A drone stands on two skid tubes, and this elbow joins one end of a tube to a leg. Take the centre of the tube's end as the origin, x onward along the tube, y outboard and z up. The carbon tube is 35 mm outside and 33 mm inside. The leg is a 25 mm aluminium tube, open at its lower end, which lies at (35.7, -59.3, 192.3) mm. From there it rises at 38° to the vertical, leaning back and inboard at 45° in plan. A 20 kg aircraft touching down level at 1 m/s brings 2.5 J to each of its four elbows. Rain runs down inside the leg. Mechanics must be able to take the leg out. 200 a year.

The way from tube to leg curves in two directions and turns through about 116°. A hollow shape like that suits powder printing, and PA12 is tough enough to give a little on landing.

The elbow leaves the skid, swings round at about 76 mm radius and runs up to the leg. Most of its wall is 2.4 mm. Bending is worst where it enters the skid tube, so the bore narrows to 24 mm there and a 5 mm cone blends into the spigot. The spigot is 32.7 mm across and 40 mm long, for glue.

At the top, a 25.3 mm socket holds 48 mm of leg with two cross bolts, 24 and 37 mm from the leg's end, so it can be taken out. Flats seat their heads and nuts. A 4 mm hole under the bend lets the rain out. It also raises the stress at its rim, so a drop test must prove it.

CAD program (CadQuery, mm):

```python
"""Skid elbow right.

It is drawn in its place on the landing gear, with the centre of the tube's end at (215, 339, 20.5) and the brief's axes, then laid flat.
The result has its origin at the centre of the tube's end, but its x runs to the middle of the socket's mouth, and its z stands square to the plane that the elbow nearly lies in.
"""

import math
import cadquery as cq

BOND = 0.3
LEAD_IN = 0.5
LEG_X = 134
LEG_Y = 163
LEG_D = 25
KNEE_Z = 424
LEG_LEAN = 38
SHIN_L = 268
LEG_OVERLAP, SHIN_BOLTS = 48, (24, 37)  # in the elbow, and the bolts from the leg's end
SKID_Y, SKID_L, SKID_D, SKID_WALL, SKID_SLEEVE_D = 339, 430, 35, 1, 41
SKID_Z = SKID_SLEEVE_D / 2
ELBOW_R, ELBOW_X, ELBOW_LEAN, ELBOW_WALL, ELBOW_TOP_D, ELBOW_SPIGOT = 76, 231, 12, 2.4, 30, 40
ELBOW_NECK_BORE, ELBOW_NECK_L, ELBOW_BLEND = 24, 8, 5  # the wall thickens from both sides toward the tube's end, and a cone blends spigot into elbow
ELBOW_DRAIN_D, ELBOW_DRAIN_ANGLE = 4, 10  # rain that runs down inside the leg leaves here, where the bore is lowest
SHIN_FLATS = ELBOW_TOP_D - 1.6


def sin(angle):
    return math.sin(math.radians(angle))


def cos(angle):
    return math.cos(math.radians(angle))


def between(rows, x):
    """The row at x, on smooth curves through the rows that never overshoot them."""
    rates = [[(v - u) / (b[0] - a[0]) for u, v in zip(a, b)] for a, b in zip(rows, rows[1:])]
    slopes = [rates[0], *([2 * p * q / (p + q) if p * q > 0 else 0 for p, q in zip(a, b)] for a, b in zip(rates, rates[1:])), rates[-1]]
    k = min(max(sum(row[0] <= x for row in rows) - 1, 0), len(rows) - 2)
    step = rows[k + 1][0] - rows[k][0]
    t = (x - rows[k][0]) / step
    return [(1 + 2 * t) * (1 - t) ** 2 * a + t * (1 - t) ** 2 * step * p + t * t * (3 - 2 * t) * b + t * t * (t - 1) * step * q for a, b, p, q in zip(rows[k], rows[k + 1], slopes[k], slopes[k + 1])]


def on_shin(length):
    """On the leg's lower straight, from the knee; the leg leans toward +x."""
    return cq.Vector(length * sin(LEG_LEAN), 0, KNEE_Z - length * cos(LEG_LEAN))


SHIN_ACROSS = cq.Vector(cos(LEG_LEAN), 0, sin(LEG_LEAN))
LEG_SEAT = cq.Location((LEG_X, LEG_Y, 0), (0, 0, 1), 45)  # each leg leans out on the diagonal


def shin_plane(length):
    """Square to the starboard rear leg, looking up it; x is its bolt's axis."""
    return cq.Plane(LEG_SEAT * cq.Plane(on_shin(length), SHIN_ACROSS, on_shin(0) - on_shin(1)).location)


def on_elbow(angle):
    return cq.Vector(ELBOW_X + ELBOW_R * sin(angle), SKID_Y, SKID_Z) + cq.Vector(0, -sin(ELBOW_LEAN), cos(ELBOW_LEAN)) * (ELBOW_R * (1 - cos(angle)))


def elbow_plane(side):
    """The plane that a rear elbow nearly lies in, x along its chord; it is the piece's own."""
    low, middle, high = (cq.Vector(p.x, side * p.y, p.z) for p in (cq.Vector(SKID_L / 2, SKID_Y, SKID_Z), on_elbow(75), shin_plane(SHIN_L - LEG_OVERLAP).origin))
    return cq.Plane(low, high - low, (high - low).cross(middle - low))


def loft(diameters, places):
    """A round solid through circles at the places."""
    return cq.Workplane(obj=cq.Solid.makeLoft([cq.Workplane(place).circle(d / 2).val() for d, place in zip(diameters, places)]))


start, seat, around = cq.Vector(SKID_L / 2 + ELBOW_BLEND, SKID_Y, SKID_Z), shin_plane(SHIN_L), [on_elbow(angle) for angle in (30, 60, 90)]
path = cq.Edge.makeSpline([start, *around, shin_plane(SHIN_L + 50).origin, seat.origin], tangents=[cq.Vector(1, 0, 0), seat.zDir])
places = [cq.Plane(path.positionAt(k / 14), cq.Vector(0, 1, 0).cross(path.tangentAt(k / 14)), path.tangentAt(k / 14)) for k in range(15)]
widths = [between([(0, SKID_D), (6, SKID_D + 1), (9, SKID_D - 1), (14, ELBOW_TOP_D)], k)[1] for k in range(15)]
walls = [between([(0, (SKID_D - ELBOW_NECK_BORE) / 2), (3, ELBOW_WALL), (13, ELBOW_WALL), (14, 1.5 * ELBOW_WALL)], k)[1] for k in range(15)]
spigot, tip = SKID_D - 2 * SKID_WALL - BOND, -ELBOW_BLEND - ELBOW_SPIGOT
neck = [(SKID_D, 0), (spigot, -ELBOW_BLEND), (spigot, tip + LEAD_IN), (spigot - 2 * LEAD_IN, tip), (spigot - 1.5 * ELBOW_WALL, tip), (ELBOW_NECK_BORE, -ELBOW_NECK_L), (ELBOW_NECK_BORE, 0)]

elbow = loft(widths, places).cut(loft([d - 2 * wall for d, wall in zip(widths, walls)], places))
elbow = elbow.union(
    cq.Workplane(cq.Plane(start, (0, 0, 1), (0, 1, 0)))
    .polyline([(d / 2, z) for d, z in neck])
    .close()
    .revolve(360, (0, 0), (0, 1))
)
elbow = elbow.union(
    cq.Workplane(seat)
    .circle((ELBOW_TOP_D - 0.4) / 2)
    .circle((LEG_D + BOND) / 2)
    .extrude(LEG_OVERLAP)
)
for back in SHIN_BOLTS:
    bolt = cq.Plane(shin_plane(SHIN_L - back).location * cq.Location((0, 0, 0), (0, 1, 0), 90))
    elbow = elbow.cut(cq.Workplane(bolt).cylinder(2 * ELBOW_TOP_D, 4.3 / 2))
    elbow = elbow.cut(
        cq.Workplane(bolt)
        .pushPoints([(0, 0, SHIN_FLATS / 2 + 1), (0, 0, -SHIN_FLATS / 2 - 1)])
        .cylinder(2, 5)
    )
elbow = elbow.cut(
    cq.Workplane("XY", origin=on_elbow(ELBOW_DRAIN_ANGLE).toTuple())
    .circle(ELBOW_DRAIN_D / 2)
    .extrude(-SKID_D)
)

result = cq.Workplane(obj=elbow.val().moved(elbow_plane(1).location.inverse))
```
